15,000 a year, three to a machine: the rods by which an operator pulls down the spindle of a pillar drill.

The inner end screws into a steel hub, which offers an M10 x 1.5 thread 11 mm deep under a conical seat. The seat has an included angle of 118 degrees and is 12 mm across at its mouth. Take as zero the point where that cone would be 9 mm across. The outer end carries a bought ball knob with an M8 thread 13 mm deep and a 16 mm neck. The ball's centre lies 18 mm beyond the neck's face, and must come 117 mm from zero.

The worst load is 104 N at the ball, square to the rod, with the whole feed force on one handle. It repeats with every hole. The rod must stay tight, and is handled with oily, sweaty hands all day.

At 15,000 a year a plain rod with two threads is a job for the header: almost no waste, and threads rolled rather than cut.

- **Rod:** 9 mm wire. M10 rolls up from that diameter as it is, so only the knob's end has to be reduced, to 7.2 mm for its M8.
- **Collar:** upset to 11.6 mm with a 118 degree cone beneath. It centres in the hub's seat and gives the M10 something to tighten against, so the thread does not work loose on its flanks once it is tightened to 15 N m.
- **Length:** 99 mm from the seat to the knob's face puts the ball at 117 mm. Both threaded ends are 10 mm long, and neither reaches the bottom of its hole.
- **Strength:** the pull gives 104 x 0.1185 = 12.3 N m at the M10. If its 8.16 mm core took all of that, the stress would be 230 MPa. 23MnB4, hardened and tempered to class 10.9, yields at about 900 MPa, so a single pull does no harm. But the pull repeats, and 0 to 230 MPa is a swing of 115 MPa either way, where a rolled M10 endures about 50. The thread lasts only while the collar stays pressed on its seat: by their sections the core then keeps about a third of the swing, 40 MPa.
- **Tightening:** the pull's 12.2 N m at the seat lifts one side of the collar unless the M10 draws it down with at least 4.8 kN. 15 N m of tightening gives about 7.6 kN at a friction of 0.15. The rod is round from end to end and gives a spanner no hold, and a hand on the ball falls well short of this. So it must be driven in by its M8, with a stud driver, before the knob goes on. That twists the M8's 6.47 mm core to 15,000 / 53 = 280 MPa in shear, where the steel yields at about 520.

Plating resists sweat.

The part in build123d (millimetres):

```python
"""Feed handle."""

import math
from build123d import *

HANDLE_D = 9
SEAT_CONE = 118
HANDLE_L = 99
HANDLE_THREAD = 10
HANDLE_COLLAR_D, HANDLE_COLLAR_H = 11.6, 2
M8_BLANK, M8_RUN_OUT, M10_RUN_OUT = 7.2, 1.3, 1.5  # of a rolled thread; M10 is rolled on the handle's wire as it is


def tan(degrees):
    return math.tan(math.radians(degrees))


def outline(points, plane=Plane.XZ):
    """A closed outline through (u, v) or (u, v, corner radius); on XZ it is a half section to revolve."""
    with BuildSketch() as sketch:
        Polygon(*[p[:2] for p in points], align=None)
        for u, v, radius in (p for p in points if len(p) == 3):
            fillet(sketch.vertices().sort_by_distance((u, v, 0))[0], radius)
    face = sketch.face()
    return plane * (face if face.normal_at().Z > 0 else -face)


def rolled_stud(shoulder, length):
    """The points of an M8 that is rolled on an extruded end, from its shoulder to its tip; a negative length points down."""
    run_out, tip = shoulder + math.copysign(M8_RUN_OUT, length), shoulder + length
    return [(M8_BLANK / 2, shoulder), (M8_BLANK / 2, run_out), (4, run_out), (4, tip - math.copysign(0.8, length)), (3.2, tip), (0, tip)]


def seat_rise(d):
    """How far the cone on which a handle seats has risen at this diameter."""
    return (d - HANDLE_D) / 2 / tan(SEAT_CONE / 2)


def handle_collar():
    """The points of the upset collar by which a handle seats in the hub."""
    r, collar = HANDLE_D / 2, HANDLE_COLLAR_D / 2
    return [(r, 0), (collar, seat_rise(HANDLE_COLLAR_D)), (collar, HANDLE_COLLAR_H), (r, HANDLE_COLLAR_H + collar - r)]


r, tip = HANDLE_D / 2, -HANDLE_THREAD
with BuildPart() as handle:  # M10 in the hub, M8 in the knob
    revolve(outline([(0, tip), (4.1, tip), (5, tip + 0.9), (5, -M10_RUN_OUT), (r, -M10_RUN_OUT), *handle_collar(), (r, HANDLE_L), *rolled_stud(HANDLE_L, HANDLE_THREAD)]))

result = handle.part
```
